- Separates the 120 V winding of a dry transformer coil from the 504 V winding that is wound tightly over it. It must withstand a 10 kV impulse, with at least 14 mm of creepage between the windings.
- Datum: the coil's upright axis and its lower end.
- The inner winding is 131 mm wide and 214.8 mm deep. Beside the barrier, the turns of both windings run from 10 to 266 mm high.
- Four upright rods, 11.1 mm in diameter, stand 56.4 mm to each side of the axis and 111.4 mm to front and rear. They carry the barrier's corners and leave air ducts at front and rear.
- In the front duct, the inner winding's bare finish lead runs down and out past the barrier's lower edge. A pad 3.2 mm thick, just as wide as the lead and as high as the coil, parts it from the barrier.
- Blocks press on the coil's ends at 0 and 276 mm with an estimated 4 kN in a short circuit. No thin edge may take that.
- Windings average up to 190 °C; the finished coil is dipped in varnish and baked.
- Yearly need: 6,000, three per transformer.

The barrier has to insulate at the coil's sides, where both windings touch it and no air duct helps. I wind it from aramid paper, which stands the heat and soaks up varnish, to a thickness of 1.5 mm. The impulse then puts 10 kV / 1.5 mm = 6.7 kV/mm across it, well within what the paper withstands.

It is wound in place, tight on the inner winding's sides and over the four rods, so it needs no seam and follows the winding's real size. The outer winding then has a continuous base to lie on.

Its height is 274 mm, from 1 to 275 mm. It passes the turns by 9 mm at each end, so from turn to turn the way round its edge is 9 + 1.5 + 9 = 19.5 mm against the 14 asked; cut level with them, it would leave 1.5 mm. The last millimetre at each end stays free, so the blocks don't crush the edge.

At the finish lead, a pad just as wide as the lead would leave the creepage 0.3 mm short: from the outer winding's lowest turn, round the lower edge and across the pad's side, the way is only 9 + 1.5 + 3.2 = 13.7 mm. So I ask the pad's designer to make that pad 40 mm wide, 5 mm beyond the 30 mm lead on each side; it still clears the nearest rod by 5.8 mm. The way across its side is then 13.7 + 5 = 18.7 mm, and the shortest way left runs under its lower end, 1 mm below the barrier's edge: 9 + 1.5 + 1 + 3.2 = 14.7 mm. Only this pad grows: the like one at the inner winding's start lead stays 30 mm wide, as at 40 mm it would run into a corner rod there. The barrier can't grow instead: a coil may come out 2 mm short, which already uses up the free millimetre at each end.

CAD program (CadQuery, mm):

```python
"""Winding barrier. Origin: on the coil's axis, at the barrier's lower edge, 1 mm above the coil's lower end."""

from math import acos, atan2, cos, hypot, pi, sin, sqrt
import cadquery as cq

LEG_W = 85
STACK = 120
WINDOW_H = 332
LAMINATE = 3.18  # 1/8 in glass polyester
YOKE_GAP = 2  # over the upper blocks: the yoke seats on the legs, and the tie rods draw the clamps down to the coils
BLOCK_H = 27
COIL_H = WINDOW_H - YOKE_GAP - 2 * BLOCK_H
BAR_T = 6.35
DUCT = BAR_T + LAMINATE
WEDGE_T = 6.35
TUBE_PLAY = 1
TUBE_R = 3
BARRIER_INSET = 1  # the blocks bear on the collars, not on its thin edge or on the corner sticks
BARRIER_H = COIL_H - 2 * BARRIER_INSET
TUBE_STICK_D, CORNER_STICK_D = DUCT, 11.11  # 3/8 and 7/16 in
LAYERS = [
    ("tube", 2, None),
    ("inner secondary", 10, TUBE_STICK_D),  # turns 1 to 15 of the sheet
    ("outer secondary", 10, CORNER_STICK_D),  # turns 16 to 30
    ("barrier", 1.5, CORNER_STICK_D),
    ("inner primary", 11, None),  # turns 1 to 66 of the wire, in two layers
    ("outer primary", 11, CORNER_STICK_D),  # turns 67 to 126, in two more
    ("band", 0.5, None),  # glass tape, half lapped, over all the turns and onto both collars
]


def coil_build():
    """The rounds (x, y, radius) over which each layer lies in one quarter of the coil, from its side to its front: inside and outside."""
    rounds, inside, outside = [(LEG_W / 2 + TUBE_PLAY - TUBE_R, STACK / 2 + WEDGE_T - TUBE_R, TUBE_R)], {}, {}
    for layer, build, stick in LAYERS:
        if stick:
            x, y, r = rounds[-1]
            rounds = [*rounds, (x + sqrt((stick - DUCT) * (2 * r + DUCT)), y + r + DUCT - stick / 2, stick / 2)]
        inside[layer] = rounds
        outside[layer] = rounds = [(x, y, r + build) for x, y, r in rounds]
    return inside, outside


INNER_ROUNDS, OUTER_ROUNDS = coil_build()


def taut_outline(rounds):
    """What a turn encloses that is pulled tight over rounds: an arc on each, and straight from one to the next."""
    half = rounds + [(-x, y, r) for x, y, r in reversed(rounds)]
    loop = half + [(-x, -y, r) for x, y, r in half]
    leaves = [
        atan2(v - y, u - x) - acos((r - s) / hypot(u - x, v - y))
        for (x, y, r), (u, v, s) in zip(loop, loop[1:] + loop[:1])
    ]

    x, y, r = loop[-1]
    outline = cq.Workplane("XY").moveTo(x + r * cos(leaves[-1]), y + r * sin(leaves[-1]))
    for (x, y, r), start, end in zip(loop, leaves[-1:] + leaves[:-1], leaves):
        sweep = (end - start) % (2 * pi)
        first, middle, last = [
            (x + r * cos(a), y + r * sin(a)) for a in (start, start + sweep / 2, start + sweep)
        ]
        outline = outline.lineTo(*first).threePointArc(middle, last)
    return outline.close()


layer = "barrier"
height = BARRIER_H

ring = (
    taut_outline(OUTER_ROUNDS[layer])
    .extrude(height)
    .cut(taut_outline(INNER_ROUNDS[layer]).extrude(height))
)

result = ring
```
